- Cross axle for the twin steered wheels of a lifting machine.
- It sits in the middle of an upright blade, 25 mm thick, and does not turn.
- Each wheel hub runs on two sealed ball bearings 6007 (35 × 62 × 14 mm). From the blade's mid-plane, the inner one starts at 46 mm and the outer one ends at 121 mm. A loose spacer lies between their inner rings.
- An end washer, held by an M12 bolt, must clamp the inner rings on each side.
- The tyres' middles lie 126 mm from the mid-plane.
- Load: 7 kN on the pair with the boom raised; on rough ground one wheel may take it all.
- Mud and rain.
- Quantity: 100 a year.

The worst case is one wheel carrying 7 kN at 126 mm. At the inner bearing, 80 mm inboard of the tyre's middle, that is 560 Nm. The bearing fixes 35 mm there, so the stress is 133 MPa. S355 bar of this size yields at 335 and welds well to the blade, so a harder steel is not needed.

Between the two inner bearings the axle grows to 42 mm over 92 mm. This makes the shoulders for the inner rings and holds the stress at the blade's face to 109 MPa.

It is turned from bar, symmetrical, 240 mm long. The seats are 34.98 mm, a light slip fit, because the outer rings turn and are the ones pressed in. Each end stops 1 mm short of the outer bearing's face, so the washer presses on the ring and not on the axle. Both ends are tapped M12, 24 mm deep.

The part in build123d (millimetres):

```python
"""Rear axle."""

from collections import namedtuple
from build123d import *

REAR_WHEEL_X = 126
DISC_T = 5
REAR_HUB_L = 75
REAR_AXLE_D = 42
WHEEL_BEARING_D = 35
SIDES = (-1, 1)


def outline(corners):
    """A polygon; a third number rounds that corner."""
    with BuildSketch(mode=Mode.PRIVATE) as sketch:
        with BuildLine():
            Polyline(*[c[:2] for c in corners], close=True)
        make_face()
        for x, y, radius in (c for c in corners if len(c) == 3):
            fillet(sketch.vertices().sort_by_distance((x, y, 0))[0], radius)
    return sketch.sketch


def revolved(corners):
    """A section (r, z) turned about z."""
    section = outline(corners)
    with BuildPart() as part:
        with BuildSketch(Plane.XZ):
            add(section)
        revolve(axis=Axis.Z)
    return part.part


def turned(start, steps, bore=(), edge=0.5):
    """A round piece along z from start: outside and bore as steps (diameter, up to z), chamfered at both ends."""
    def run(steps, inward):
        ends = [start] + [z for _, z in steps]
        line = [(d / 2, z) for (d, _), z0, z1 in zip(steps, ends, ends[1:]) for z in (z0, z1)]
        (r0, z0), (r1, z1) = line[0], line[-1]
        return [(r0 + inward, z0), (r0, z0 + edge), *line[1:-1], (r1, z1 - edge), (r1 + inward, z1)] if edge else line
    return revolved(run(steps, -edge) + (run(bore, edge) if bore else [(0, start), (0, steps[-1][1])])[::-1])


def rod(mouth, along, d, length):
    return Solid.make_cylinder(d / 2, length, Plane(mouth, z_dir=along))


Bore = namedtuple("Bore", "at along d depth pitch thread sink", defaults=(0, 0, 0))  # with a pitch it is tapped; with a thread length, blind; sink: its countersink
COARSE = {3: 0.5, 4: 0.7, 5: 0.8, 6: 1, 8: 1.25, 10: 1.5, 12: 1.75, 16: 2, 20: 2.5}


def tapped(mouth, along, d, thread):
    return Bore(mouth, along, d, thread + 3 * COARSE[d], COARSE[d], thread)


def drilled(blank, bores):
    """The blank with these holes; a blind thread runs on as its tap drill, to the drill's point."""
    with BuildPart() as part:
        add(blank)
        for b in bores:
            add(rod(b.at, b.along, b.d, b.thread or b.depth), mode=Mode.SUBTRACT)
            if b.sink:
                add(Solid.make_cone(b.sink / 2, 0, b.sink / 2, Plane(b.at, z_dir=b.along)), mode=Mode.SUBTRACT)
            if b.thread:
                core = round(b.d - b.pitch, 1)
                floor = Plane(Vector(b.at) + Vector(b.along) * b.depth, z_dir=b.along)
                add(rod(b.at, b.along, core, b.depth), mode=Mode.SUBTRACT)
                add(Solid.make_cone(core / 2, 0, 0.3 * core, floor), mode=Mode.SUBTRACT)
    return part.part


REAR_BEARING_X, REAR_AXLE_X = REAR_WHEEL_X - DISC_T - REAR_HUB_L, REAR_WHEEL_X - DISC_T - 1
REAR_AXLE_BORES = [tapped((0, 0, s * REAR_AXLE_X), (0, 0, -s), 12, 24) for s in SIDES]

seat = WHEEL_BEARING_D - 0.02

result = drilled(turned(-REAR_AXLE_X, [(seat, -REAR_BEARING_X), (REAR_AXLE_D, REAR_BEARING_X), (seat, REAR_AXLE_X)], edge=1), REAR_AXLE_BORES)
```
